This ring sits in the head of a spray gun and sends two air streams to different places. Datum: the nozzle's axis and the head's flat face; positions run downwards, then sideways.

Behind it lies a soft gasket, squeezed to 1.0 mm. Horn air comes from a 5.5 mm duct at 11.5, +3.9, through an equal gasket hole. It must reach the space in front of the ring. Centre air comes from a second 5.5 mm duct at 11.5, -3.9, through a 4.6 mm gasket hole at 11.5, -4.2. It must reach the room round the nozzle's 10.6 mm neck.

The nozzle's 21 mm flange presses on the ring's front, 4.0 mm from the head face. A 17.5 mm pilot, 0.8 mm long, stands behind the flange. A retaining wire leaves 34.4 mm of room round the ring. The ring must not turn. Pressure is 3 bar, 7 at most; 8,000 a year.

The flange and gasket leave 3 mm of thickness. I turn the ring from 6061-T6 to 34 mm, with a 17.6 mm bore on the nozzle's pilot, mill the back and anodise it.

Horn air goes through a stub that is part of the ring: 5.44 mm outside, with a 4 mm hole. It stands 2.5 mm out of the back, so it crosses the gasket and enters the duct by 1.5 mm. That also stops the ring from turning.

Centre air runs inwards along a channel in the back, 8 mm wide and 2.1 mm deep. Its 16.8 mm² matches the gasket hole's 16.6 mm², and 0.9 mm of floor remains. The channel points 25° to the side. Aimed straight at the duct, about 19°, it would leave only 0.7 mm of metal beside the stub; at 25° the web is 1.7 mm, and the end still covers the gasket hole.

The part in OpenSCAD (millimetres):

```openscad
// Distribution ring. Centre air runs along the channel in its back to the nozzle; horn air goes through the stub, which also keeps it from turning.
//
// The origin is on the nozzle's axis at the ring's front. z runs back to the head's face, which is at z = 4; x runs downwards and y sideways.

$fn = 96;
eps = 0.01;

DUCT_Y = 3.9;
DUCT_Z = -11.5;
DUCT_D = 5.5;

BAFFLE_D = 34;
BAFFLE_BORE = 17.6;
BAFFLE_THICK = 3;
STUB_LENGTH = 2.5;
HORN_HOLE = 4;

CHANNEL_WIDTH = 8;
CHANNEL_DEPTH = 2.1;
CHANNEL_END = 11;
CHANNEL_ANGLE = -25;

module ring() {
    linear_extrude(BAFFLE_THICK)
        difference() {
            circle(d = BAFFLE_D);
            circle(d = BAFFLE_BORE);
        }
}

module stub() {
    translate([-DUCT_Z, DUCT_Y, 0])
        cylinder(r = DUCT_D / 2 - 0.03, h = BAFFLE_THICK + STUB_LENGTH);
}

module horn_hole() {
    translate([-DUCT_Z, DUCT_Y, 0])
        cylinder(d = HORN_HOLE, h = 20, center = true);
}

module channel() {
    translate([0, 0, BAFFLE_THICK - CHANNEL_DEPTH])
        rotate(CHANNEL_ANGLE)
            linear_extrude(CHANNEL_DEPTH + eps)
                hull()
                    for (x = [0, CHANNEL_END])
                        translate([x, 0])
                            circle(d = CHANNEL_WIDTH);
}

difference() {
    union() {
        ring();
        stub();
    }
    horn_hole();
    channel();
}
```
